Design the fitting that carries the paint cup on a spray gun and leads the paint down into the body.

Heights are from the body's boss face, which is 19 mm across.
- Body: M12 x 1 female thread, 10.5 mm deep, then a 7 mm paint way. Fitted once, with sealant, and little room for a spanner beside the hook.
- Cup: M16 x 1.5 female thread. A PTFE gasket, 9.6 mm inside and 14 mm outside, must land on your top face. The cup's fitting reaches 7 mm down past that face.
- The top face must stand 20 to 24 mm above the boss, or the cup's neck comes too near the hook.
- A push-in paint filter has a 6.9 mm tail, 7 mm long, and a 9.4 mm flange that rests on your top face.

A full cup weighs 1 kg, with its centre 100 mm above the boss, and the gun may be held at any angle. Solvent paint and thinner. 20,000 a year.

With the gun on its side the cup bends the fitting by 10 N × 100 mm = 1,000 N·mm. The weakest section is the undercut of the M12 thread, 10.6 mm across round a 6 mm hexagon hole. That has about 100 mm³, so 10 MPa, which leaves plenty for knocks.

C360 brass, turned from round bar and nickel-plated, stands up to paint and to cups being screwed on and off.

The tightening socket is inside: a 6 mm hexagon broached through the lower part. It doubles as the paint way and needs no room for a spanner outside. Above it a 7 mm bore, 14 mm deep, takes the filter's tail.

The top face stands 21 mm above the boss. The 17.4 mm middle seats on the boss and ends at 11.5 mm, which leaves 9.5 mm for the M16 end, 2.5 mm more than the cup's fitting covers. So the gasket is squeezed before anything else touches. Both threads end in undercuts.

The part in FreeCAD (millimetres):

```python
"""Cup connector. z runs up its axis, and the body's boss face lies at z = 26 (CUP_SEAT)."""

from math import cos, radians, sin, tan
import FreeCAD as App
import Part
from FreeCAD import Vector


def stepped(start, *lands):
    """The profile (radius, z) of a turned piece, from lands (diameter, end, chamfer at its start, chamfer at its end)."""
    points = []
    for d, stop, first, last in lands:
        points += [(d / 2 - first, start), (d / 2, start + first), (d / 2, stop - last), (d / 2 - last, stop)]
        start = stop
    return list(dict.fromkeys((round(r, 3), round(z, 3)) for r, z in points))


def relief(thread, shoulder):
    """The undercut between a male thread and its shoulder."""
    d, pitch, start, end = thread
    near = min(start, end, key=lambda z: abs(z - shoulder))
    return (round(d - 1.4 * pitch, 1), *sorted([near, shoulder]))


POINT = tan(radians(31))  # length of a 118 degree drill point for each mm of radius
LEAD = 0.7
FINE = 1
FITTING_M = 12
FITTING_KEY = 6
CUP_SEAT = 26
CONNECTOR_IN = 17
CONNECTOR_TOP = 37.5
CONNECTOR_OUT = 47
CONNECTOR_BORE = (7, 14)  # diameter, depth
CONNECTOR_THREADS = [(FITTING_M, FINE, CONNECTOR_IN, CUP_SEAT - 2), (16, 1.5, CONNECTOR_TOP + 1.6, CONNECTOR_OUT)]  # diameter, pitch, start, end
CONNECTOR = stepped(CONNECTOR_IN, (FITTING_M, CUP_SEAT, LEAD, 0), (17.4, CONNECTOR_TOP, 0.3, 0.7), (CONNECTOR_THREADS[1][0], CONNECTOR_OUT, 0, 1))
CONNECTOR_RELIEFS = [relief(CONNECTOR_THREADS[0], CUP_SEAT), relief(CONNECTOR_THREADS[1], CONNECTOR_TOP)]


def revolved(profile):
    """The solid that a profile sweeps about z."""
    points = [(0, profile[0][1]), *profile, (0, profile[-1][1])]
    wire = Part.makePolygon([Vector(r, 0, z) for r, z in points + points[:1]])
    return Part.Face(wire).revolve(Vector(0, 0, 0), Vector(0, 0, 1), 360)


def drilled(z, d, depth, above=3):
    """A drilled hole down from z, from a little above its mouth."""
    bottom = z - depth
    tip = d / 2 * POINT
    bore = Part.makeCylinder(d / 2, depth + above, Vector(0, 0, bottom))
    return bore.fuse(Part.makeCone(0, d / 2, tip, Vector(0, 0, bottom - tip)))


def groove(d, start, stop):
    base = Vector(0, 0, start)
    return Part.makeCylinder(30, stop - start, base).cut(Part.makeCylinder(d / 2, stop - start, base))


def socket(across, start, stop):
    """A hexagon socket with a corner on +x."""
    radius = across / 2 / cos(radians(30))
    corners = [Vector(radius * cos(radians(a)), radius * sin(radians(a)), start) for a in range(0, 360, 60)]
    return Part.Face(Part.makePolygon(corners + corners[:1])).extrude(Vector(0, 0, stop - start))


part = revolved(CONNECTOR)
for row in CONNECTOR_RELIEFS:
    part = part.cut(groove(*row))

result = (
    part
    .cut(drilled(CONNECTOR_OUT, *CONNECTOR_BORE))
    .cut(socket(FITTING_KEY, CONNECTOR_IN, CONNECTOR_OUT))
    .removeSplitter()
)
Part.show(result)
```
